Where the piston rod leaves a 16 mm air cylinder, one part must close the bore, guide the rod and hold its seal. Measured inward from the housing's front face:
- the 18 mm seat ends in a step at 9.15 mm;
- a DIN 472 18 x 1 ring retains the part, with its inner face at 2.5 mm;
- the piston's 14 mm bumper lands on the part at 10.5 mm with up to 855 N;
- air enters through a 2.1 mm hole centred at 11.5 mm.

The rod is 7.97 mm and slides 40 mm at up to 500 mm/s. An outside guide carries the side loads, but its centre may be 0.03 mm off the bore's. Seals to house: a U-cup 8 x 11.2 x 2.3 and an O-ring 16 x 1. Proof pressure is 1.5 MPa. 20,000 are needed a year.

The rod's centre can wander by 0.03 mm, so the part mustn't be held tight. I make its rim 17.9 mm in the 18 mm seat. It floats 0.05 mm each way on its O-ring and follows the rod.

It is turned from 6061-T6 bar, with the rod bore and seal groove cut in the same chucking as the rim to keep them concentric. The bore is 8 mm and guides the rod directly, since side load goes elsewhere.

The U-cup groove is 11.2 mm across and 2.8 wide for a 2.3 mm seal, behind a 1.2 mm outer wall. That leaves 4 mm of bore on the pressure side. The O-ring groove, root 16.4 mm, squeezes its cord by a fifth.

The rim is 6.5 mm long. A 14 mm nose adds 1.5 mm to reach the bumper and lets air pass round it.

The model, in build123d:

```python
"""Collar."""

from build123d import *

EDGE = 0.3  # broken edges and hole mouths
SEAT_D = 18  # the housing's seat
COLLAR_RIM = 6.5
ROD_D = 8
COVER_D, NOSE_D = SEAT_D - 0.1, 14  # the collar floats on its gasket, and so follows the rod
COLLAR_NOSE = 1.5
GASKET_ROOT = 16.4
GASKET_GROOVE_W = 1.4
GASKET_LAND = 1
CUP_D = 11.2
CUP_GROOVE_W = 2.8
CUP_WALL = 1.2
BASE = (Align.CENTER, Align.CENTER, Align.MIN)
DOWN = (0, 0, -1)


def turned(outline):
    """The solid that an outline of (radius, z) sweeps about z."""
    with BuildPart() as solid:
        with BuildSketch(Plane.XZ):
            Polygon(*outline, align=None)
        revolve(axis=Axis.Z)
    return solid.part


def bored(d, depth, mouth=EDGE):
    """Outline of a flat-bottomed bore with a chamfered mouth."""
    return [(0, 0), (d / 2 + mouth, 0), (d / 2, mouth), (d / 2, depth), (0, depth)]


def facing(way, *points):
    """Places for features whose z runs that way from each point."""
    return Locations(*[Plane(point, z_dir=way).location for point in points])


def ring_groove(root_d, outer_d, z, width):
    """Outline of a groove between two diameters."""
    return [(root_d / 2, z), (outer_d / 2, z), (outer_d / 2, z + width), (root_d / 2, z + width)]


def gasket_z(rim):
    """Where a cover's gasket groove starts."""
    return rim - GASKET_LAND - GASKET_GROOVE_W


def cover_blank(rim, nose):
    """Rim, gasket groove and nose of the collar; the face that bears on the retaining ring lies on z = 0."""
    with BuildPart() as cover:
        Cylinder(COVER_D / 2, rim, align=BASE)
        chamfer(cover.edges().sort_by(Axis.Z)[-1], EDGE)
        Cylinder(NOSE_D / 2, rim + nose, align=BASE)
        chamfer(cover.edges().sort_by(Axis.Z)[-1], EDGE)
        add(turned(ring_groove(GASKET_ROOT, SEAT_D, gasket_z(rim), GASKET_GROOVE_W)), mode=Mode.SUBTRACT)
    return cover.part


length = COLLAR_RIM + COLLAR_NOSE
with BuildPart() as collar:
    add(cover_blank(COLLAR_RIM, COLLAR_NOSE))
    with facing(DOWN, (0, 0, length)):  # this bore guides the piston rod
        add(turned(bored(ROD_D, length)), mode=Mode.SUBTRACT)
    add(turned(ring_groove(ROD_D / 2, CUP_D, CUP_WALL, CUP_GROOVE_W)), mode=Mode.SUBTRACT)

result = collar.part
```
